A short shaft in a robot's wrist takes the drive from a mitre gear to a belt pulley. All positions are in mm along the shaft from the apex of the gear's cone.

The gear, bore 30 with an 8 mm key, ends with its shim at 47. Two ball bearings, 30 × 62 × 16, sit at 47 to 63 and 125 to 141. A lip seal for a 36 mm shaft runs at 65 to 72. A loose spacer fills 141 to 167. The steel pulley, bore 30 with an 8 mm key, is shrunk on from 167 to 191 and needs an axial stop on its outer side. Another shaft crosses at the apex: stay at least 20 from the apex.

Peak torque is 42 N m, belt pull 880 N at 183, speed 3000 rpm. Oil on the gear's side, dry at the belt. 400 a year.

Everything slides on from one end or the other, up to a collar in the middle. The collar is 36 mm in diameter from 63 to 125, so it spaces the two bearings and gives the seal its running surface.

On both sides of it the shaft is 30.017 mm, a light press for the bearings, and it runs from 23 to 195. A circlip groove at 191 keeps the pulley against the spacer. The keyways are 20 mm long, under gear and pulley.

The material is 42CrMo4, turned, with ground seats. The seal's lip runs on the collar at 5.7 m/s, so the collar is induction-hardened to 55 HRC there and plunge-ground: turning marks would pump oil past the lip. The belt pulls 50 mm outside the nearer bearing: 880 N × 50 mm bends the section with about 20 N/mm², and torque adds about 9 in shear. A 19 mm bore runs right through and takes 40% of the weight out of the 30 mm seats. It leaves 2.4 mm under the keyways, the thinnest wall round the bore. A rubber-covered sealing cap, 19 × 6, is pressed into the bore at 23 to 29; without it, oil would run through the shaft to the belt. Between the end of the pulley's keyway and the circlip groove stands a land only 1 mm thick and 0.7 mm high, but the pulley pushes the circlip against the groove's other side.

The model, in build123d:

```python
"""Long bevel shaft."""

import math
from collections import namedtuple
from build123d import *

FIRM = 0.017
BORED = 0.3  # taken out of a large drilled hole by the boring head
PITCH = {3: 0.5, 4: 0.7, 5: 0.8, 6: 1, 8: 1.25, 10: 1.5, 12: 1.75, 16: 2, 18: 1.5, 32: 1.5, 36: 2}
TAP_DRILL = {3: 2.5, 4: 3.3, 5: 4.2, 6: 5, 8: 6.8, 10: 8.5, 12: 10.2, 16: 14, 18: 16.5, 32: 30.5, 36: 34}
Key = namedtuple("Key", "width height length shaft hub")  # DIN 6885 A, with the depths of its two keyways
BIG_KEY = Key(8, 5, 20, 3.1, 2)
Clip = namedtuple("Clip", "d thick groove slot width lug")  # DIN 471 and 472: its groove's diameter and width, its own width and its lugs' height
SHAFT_CLIPS = {15: Clip(15, 1, 14.3, 1.1, 2.2, 3.6), 30: Clip(30, 1.5, 28.6, 1.6, 3.5, 5), 55: Clip(55, 2, 52, 2.15, 5.4, 7.2)}
BEARINGS = {"6011": (55, 90, 18), "6206": (30, 62, 16), "6207": (35, 72, 17), "6302": (15, 42, 13)}  # bore, outside and width, as for the seals


def shifted(at, u, v, w=0):
    return Plane(at.from_local_coords((u, v, w)), x_dir=at.x_dir, z_dir=at.z_dir)


def corners_of(u, v):
    return [(u / 2, v / 2), (-u / 2, v / 2), (-u / 2, -v / 2), (u / 2, -v / 2)]


PULLEY_WIDTH = 24
CLIP_ROOM = 4
BEVEL_FRONT = 23
BEVEL_BACK = 47
OUTER_PULLEY = 171
CARTRIDGE_END = 141
CARTRIDGE_SEAL = (36, 47, 7)
BEVEL_SHAFT, BEVEL_SHAFT_BORE = 30, 19


def outline(at, corners):
    """A face on a plane through corners (u, v) or (u, v, radius)."""
    points, edges, ends = [Vector(c[0], c[1]) for c in corners], [], []
    for k, (point, corner) in enumerate(zip(points, corners)):
        if len(corner) < 3:
            ends.append((point, point))
            continue
        back, on = (points[k - 1] - point).normalized(), (points[(k + 1) % len(points)] - point).normalized()
        half = math.radians(back.get_angle(on)) / 2
        ends.append((point + back * corner[2] / math.tan(half), point + on * corner[2] / math.tan(half)))
        edges.append(Edge.make_three_point_arc(ends[-1][0], point + (back + on).normalized() * corner[2] * (1 / math.sin(half) - 1), ends[-1][1]))
    edges += [Edge.make_line(a[1], b[0]) for a, b in zip(ends, ends[1:] + ends[:1]) if (a[1] - b[0]).length > 1e-6]
    return at * Face(Wire(edges))


def oblong(at, u, v, radius=0):
    return outline(at, [(*c, radius) if radius else c for c in corners_of(u, v)])


def about(at, profile):
    """A half section (radius, height) and the plane's axis, to be revolved."""
    return outline(Plane(at.origin, x_dir=at.x_dir, z_dir=-at.y_dir), profile), Axis(at.origin, at.z_dir)


def round_solid(at, profile):
    face, axis = about(at, profile)
    return Solid.revolve(face, 360, axis)


def drilled_depth(holes):
    """A tap needs two pitches of drilled hole under its tip."""
    return holes.depth + 2 * PITCH[holes.d] if holes.tap else holes.depth


def hole_cuts(holes):
    r = holes.d / 2
    profile = [(0, holes.sink[1] + 1), (holes.sink[0] / 2, holes.sink[1] + 1), (holes.sink[0] / 2, 0), (r, 0)] if holes.sink else [(0, 1), (r, 1)]
    profile += [(r, -holes.depth)]
    if holes.tap:
        profile += [(TAP_DRILL[holes.d] / 2, -holes.depth), (TAP_DRILL[holes.d] / 2, -drilled_depth(holes))]
    if holes.fit and holes.d > 25:  # a large drill leaves its cone
        profile += [(r - BORED, -holes.depth), (0, -holes.depth - (r - BORED) * math.tan(math.radians(31)))]
    else:
        profile += [(0, -drilled_depth(holes))]
    cut = round_solid(Plane.XY, profile)
    return [cut.moved(shifted(holes.at, *spot).location) for spot in holes.spots]


def drilling(*sets):
    return [cut for holes in sets for cut in hole_cuts(holes)]


def key_seat(key, shaft, z):
    """The plane on which a key lies in a shaft on the z axis."""
    return Plane((shaft / 2 - key.shaft, 0, z), x_dir=(0, 0, 1), z_dir=(1, 0, 0))


def slot(at, length, width):
    return oblong(at, length, width, width / 2)


def turned(profile, keys=(), holes=()):
    with BuildPart() as piece:
        revolve(*about(Plane.XY, profile))
        for key, d, z in keys:
            extrude(slot(key_seat(key, d, z), key.length, key.width), key.height, mode=Mode.SUBTRACT)
        if holes:
            add(drilling(*holes), mode=Mode.SUBTRACT)
    return piece.part


def shaft_profile(start, steps):
    """The outside of a stepped shaft: each step is a diameter and the height at which it ends; every outer edge has a lead-in."""
    profile, diameters = [], [0, *[d for d, _ in steps], 0]
    for before, (d, end), after in zip(diameters, steps, diameters[2:]):
        r, edge = d / 2, 0.5
        profile += [(r - edge, start), (r, start + edge)] if before < d else [(r, start)]
        profile += [(r, end - edge), (r - edge, end)] if after < d else [(r, end)]
        start = end
    return profile


def grooved(profile, d, z0, z1):
    """The half section with a groove down to a diameter, in the outside that runs past these heights."""
    k = next(k for k, (_, z) in enumerate(profile) if z > z0)
    r = profile[k][0]
    return [*profile[:k], (r, z0), (d / 2, z0), (d / 2, z1), (r, z1), *profile[k:]]


def bored(profile, *steps):
    """Closes a shaft's outside from its upper end down: each step is a bore and the height at which it ends."""
    heights = [profile[-1][1], *[z for _, z in steps]]
    return profile + [(d / 2, z) for (d, end), start in zip(steps, heights) for z in (start, end)]


def bevel_shaft_groove(end):
    clip = SHAFT_CLIPS[BEVEL_SHAFT]
    return clip.groove, end - CLIP_ROOM, end - CLIP_ROOM + clip.slot


def bevel_shaft_profile(end, *mouth):
    """Two seats with a collar between them, on which the seal runs, and the groove of the pulley's circlip."""
    seat = BEVEL_SHAFT + FIRM
    outside = shaft_profile(BEVEL_FRONT, [(seat, BEVEL_COLLAR[0]), (CARTRIDGE_SEAL[0], BEVEL_COLLAR[1]), (seat, end)])
    return bored(grooved(outside, *bevel_shaft_groove(end)), *mouth, (BEVEL_SHAFT_BORE, BEVEL_FRONT))


BEVEL_COLLAR, BEVEL_KEY = (BEVEL_BACK + BEARINGS["6206"][2], CARTRIDGE_END - BEARINGS["6206"][2]), 35.5
LONG_END = OUTER_PULLEY + PULLEY_WIDTH
LONG_SHAFT = bevel_shaft_profile(LONG_END), [(BIG_KEY, BEVEL_SHAFT, BEVEL_KEY), (BIG_KEY, BEVEL_SHAFT, OUTER_PULLEY + 9)]

result = turned(*LONG_SHAFT)
```
